Each castor of a children's walker is locked by turning an 11 mm hexagon shaft that runs crosswise through the castor's mounting block. Design the piece by which a shoe turns it.

The block is 52 wide. Its corners sweep a radius of 38 about the shaft, and the shaft sticks out on both sides. It is pushed in from the side, once the pedal is in place round the block. The pedal turns from 62° above level to 43° below, pressed down to lock and lifted by the toe to release, with up to 150 N at about 80 mm from the shaft. On the outside of each arm a 3 mm doubling plate is added, held by M4 screws 14 and 26 from the shaft's axis. Keep the arms' outer faces within 32 of the middle. Floors are wet-mopped. Yearly need: 160.

A shoe has to press it from above and lift it from below, and the shaft is free at both ends, so a closed-ended loop round the block suits both. It is bent from 18 x 3 flat bar in S235 and painted. Bar bending needs no special tool at this number.

The loop is 54 wide inside, which leaves 1 mm a side to the block. Its cross piece lies 80 mm from the shaft, well outside the block's 38 mm sweep. The bends have a 6 mm inside radius.

150 N at 80 mm is 12 N m, shared by two arms. Each arm has a broached hexagon, 11.1 across flats. Its corners point up and down, 12.8 apart. That leaves only 2.6 mm of steel above and below, which is why the doubling plates are needed. Their M4 threads are tapped in the arms, so no nuts stand in the gap to the block.

CAD program (FreeCAD, mm):

```python
"""Brake pedal."""

import math

import FreeCAD as App
import Part
from FreeCAD import Vector

CASTOR_BLOCK_W = 52
CAM_HEX = 11
PEDAL_L = 80
PEDAL_TAIL = 11
PEDAL_W = 18
PEDAL_T = 3
PEDAL_R = 6
CHEEK_SCREWS = (14, 26)
PEDAL_HALF = CASTOR_BLOCK_W / 2 + 1 + PEDAL_T


def sin(degrees):
    return math.sin(math.radians(degrees))


def cos(degrees):
    return math.cos(math.radians(degrees))


def block(end, half, r):
    """A block from the tail to x = end, half wide each way, its two upright edges at the end rounded."""
    box = Part.makeBox(end + PEDAL_TAIL, 2 * half, PEDAL_W, Vector(-PEDAL_TAIL, -half, -PEDAL_W / 2))
    corners = [e for e in box.Edges if e.BoundBox.ZLength > PEDAL_W / 2 and e.CenterOfMass.x > end - 0.01]
    return box.makeFillet(r, corners)


outside = block(PEDAL_L + PEDAL_T / 2, PEDAL_HALF, PEDAL_R + PEDAL_T)
inside = block(PEDAL_L - PEDAL_T / 2, PEDAL_HALF - PEDAL_T, PEDAL_R)
pedal = outside.cut(inside)

hex_r = (CAM_HEX / 2 + 0.05) / cos(30)
points = [Vector(hex_r * cos(a), -PEDAL_HALF, hex_r * sin(a)) for a in range(30, 390, 60)]
cam = Part.Face(Part.makePolygon(points + points[:1])).extrude(Vector(0, 2 * PEDAL_HALF, 0))
pedal = pedal.cut(cam)

for x in CHEEK_SCREWS:
    pedal = pedal.cut(Part.makeCylinder(4 / 2, 2 * PEDAL_HALF, Vector(x, -PEDAL_HALF, 0), Vector(0, 1, 0)))

result = pedal
Part.show(result)
```
